A small cylinder checks workpieces from above, and it needs a post to hang on.

The post stands in a foot with a 20.7 mm square seat, 2 mm deep, and is held there by one M5 screw that reaches 11.5 mm up into it. Datum: the post's lower end, on its axis. The cylinder's bracket is an angle, 28 mm wide, that lies against the post's front face, 10 mm in front of the axis. Its two M4 screws are at heights of 119 and 136 mm, and fitters want to slide the bracket up and down to set the probe's depth.

The cylinder's own axis is 50 mm in front of the post's. It reaches up to a height of 259 mm; the post should not stand above it. When the probe meets a closed face, the bracket is pushed up with 68 N. Make 60 a year.

Height adjustment asks for a slot, so this is a stock 20 x 20 mm profile with 5 mm slots, in 6063-T6. It fits the seat with 0.7 mm of play. M4 T-nuts in the front slot hold the bracket at any height.

The profile's 4.2 mm core is the tapping size for M5, so the foot end is simply tapped, 16 mm deep. The part is sawn to 249 mm, 10 mm below the cylinder's top, and anodised.

A 20 mm post looks slim, so its stiffness is worth a check. The push makes 68 N x 50 mm = 3.4 N m. With a second moment of area of about 7,900 mm4, the stress is about 4 MPa. At 154 mm, the bracket's upper face, the post leans back by 3,400 x 154^2 / (2 x 69,000 x 7,900) = 0.07 mm. The probe does not notice that.

The model, in FreeCAD:

```python
"""Probe column."""

import FreeCAD as App
import Part
from FreeCAD import Vector

UP = Vector(0, 0, 1)

# opening, lip, width, knee, floor, depth
SMALL_SLOT = (5.2, 1.8, 10.6, 2.9, 5.4, 6)
PROFILE = 40
TOP_RAIL_Z = 852
DECK_T = 22
DECK_UNDER = TOP_RAIL_Z + PROFILE / 2
DECK_TOP = DECK_UNDER + DECK_T
PROBE_COLUMN = 20
PROBE_TOP = 1153
COLUMN_FOOT_T = 12
COLUMN_SEAT = 2


def mirrored(half):
    return [*half, *((-x, y) for x, y in reversed(half))]


def t_slots(slot, places, length):
    """T-slot cutters at (x, y, turn); unturned, a slot opens toward +y."""
    opening, lip, width, knee, floor, depth = slot
    half = [(opening / 2, 0), (opening / 2, -lip), (width / 2, -lip), (width / 2, -knee), (floor / 2, -depth)]
    points = [Vector(x, y, 0) for x, y in mirrored(half)]
    cutter = Part.Face(Part.makePolygon(points + points[:1])).extrude(UP * length)
    return [
        cutter.transformed(App.Placement(Vector(x, y, 0), App.Rotation(UP, turn)).toMatrix())
        for x, y, turn in places
    ]


def all_round(size):
    return [(0, size / 2, 0), (-size / 2, 0, 90), (0, -size / 2, 180), (size / 2, 0, 270)]


COLUMN_Z = DECK_TOP + COLUMN_FOOT_T - COLUMN_SEAT
SMALL_CORE, SMALL_R = 4.2, 2
TAP, TAPPED = 5, 16  # M5 in the foot of the core

length = PROBE_TOP - COLUMN_Z

column = Part.makeBox(PROBE_COLUMN, PROBE_COLUMN, length, Vector(-PROBE_COLUMN / 2, -PROBE_COLUMN / 2, 0))
upright = [e for e in column.Edges if abs(e.BoundBox.ZLength - length) < 0.01]
column = column.makeFillet(SMALL_R, upright)

for slot in t_slots(SMALL_SLOT, all_round(PROBE_COLUMN), length):
    column = column.cut(slot)
column = column.cut(Part.makeCylinder(SMALL_CORE / 2, length))
column = column.cut(Part.makeCylinder(TAP / 2, TAPPED))

result = column.removeSplitter()
Part.show(result)
```
